The grind setting of a hand coffee mill is a nut on the shaft under the moving burr, and it must click from step to step and stay put. This part, keyed to the shaft, sits between burr and nut and makes the clicks. The shaft there is 6 mm in diameter with two flats 5 mm across. The burr rests on it with a flat boss 10 mm in diameter; round that the burr is hollow, 4.5 mm deep, from 5 to 12.7 mm radius at the mouth, its outer wall sloping in to 8.8 mm radius at full depth. The nut's flat top carries a ring of 16 V-grooves, 8.5 to 12 mm in radius, with 20-degree flanks rising 0.8 mm. A spring presses the stack together with up to 13 N, and cracking beans add to it. The burr must not lift as the nut clicks. Users wash the part and refit it without looking. Yearly quantity: 30,000.

If the burr is to stay still during a click, the load path and the spring must be separate. A hub 9.6 mm in diameter and 4.2 mm high carries the burr straight onto the nut, and only two fingers beside it flex.

Each finger is a leaf 4 mm wide and 1.6 mm thick, freed by a 1 mm slot. Its nose, 2.2 mm in radius, sits opposite the other at 10.5 mm radius, so both drop into grooves together. They are bent 0.24 mm when seated and about 0.9 mm over a crest. Over some 13.4 mm of leaf that is 1.5 x 1.6 x 0.9 / 13.4² = 1.2 % strain, which acetal springs back from. The burr's hollow gives the noses room to rise.

Both faces are alike, so the plate cannot go in upside down. It is injection moulded in one piece, with a keyhole 5.2 mm across flats.

The model, in OpenSCAD:

```openscad
// Click plate. Alike on both faces, so that it fits either way up. Only its fingers give as the nut clicks; its hub carries the burr.

$fn = 96;

EDGE = 0.5;
MOULD_PLAY = 0.2;
FLATS = 5;
THREAD_D = 6;
DISC_D = 26;

PLATE_T = 1.6;
PLATE_HUB_D = 9.6;
PLATE_H = 4.2;

// the plate's leaves
FINGERS = 2;
FINGER_FROM = 6;
FINGER_W = 4;
FINGER_ROOT = -6;
FINGER_SLOT = 1;

// on both faces of each finger, drawn 0.24 into the nut
NOSE_R = 2.2;
NOSE_L = 2;
NOSE_CIRCLE_R = 10.5;
NOSE_ANGLE = 45;

eps = 0.01;

// Half the section of a hole through the hub, r from its middle to its wall, with both rims chamfered.
module hole_section(r) {
    chamfer = EDGE / 2;
    wall_z = PLATE_H / 2 - chamfer;
    end_z = PLATE_H / 2 + eps;
    rim_r = r + chamfer + eps;
    polygon([
        [0, -end_z], [rim_r, -end_z], [r, -wall_z],
        [r, wall_z], [rim_r, end_z], [0, end_z]
    ]);
}

// The hole that slides on the shaft's flats, where the shaft has diameter d.
module keyhole(d) {
    intersection() {
        rotate_extrude()
            hole_section((d + MOULD_PLAY) / 2);
        rotate([90, 0, 90])
            linear_extrude(2 * d, center = true)
                for (side = [0, 1])
                    mirror([side, 0])
                        hole_section((FLATS + MOULD_PLAY) / 2);
    }
}

module nose() {
    translate([NOSE_CIRCLE_R, 0, 0])
        rotate([0, 90, 0])
            cylinder(r = NOSE_R, h = NOSE_L, center = true);
}

module slot() {
    slot_x = FINGER_ROOT + DISC_D / 2;
    slot_y = FINGER_FROM - FINGER_SLOT / 2;
    translate([slot_x, slot_y, 0])
        linear_extrude(2 * PLATE_H, center = true)
            hull()
                for (side = [-1, 1])
                    translate([side * (DISC_D - FINGER_SLOT) / 2, 0])
                        circle(d = FINGER_SLOT);
}

module plate() {
    difference() {
        intersection() {
            union() {
                cylinder(d = DISC_D, h = PLATE_T, center = true);
                cylinder(d = PLATE_HUB_D, h = PLATE_H, center = true);
                for (i = [0 : FINGERS - 1])
                    rotate(NOSE_ANGLE + i * 360 / FINGERS)
                        nose();
            }
            cube([2 * DISC_D, 2 * (FINGER_FROM + FINGER_W), DISC_D], center = true);
        }
        for (i = [0 : FINGERS - 1])
            rotate(i * 360 / FINGERS)
                slot();
        keyhole(THREAD_D);
    }
}

plate();
```
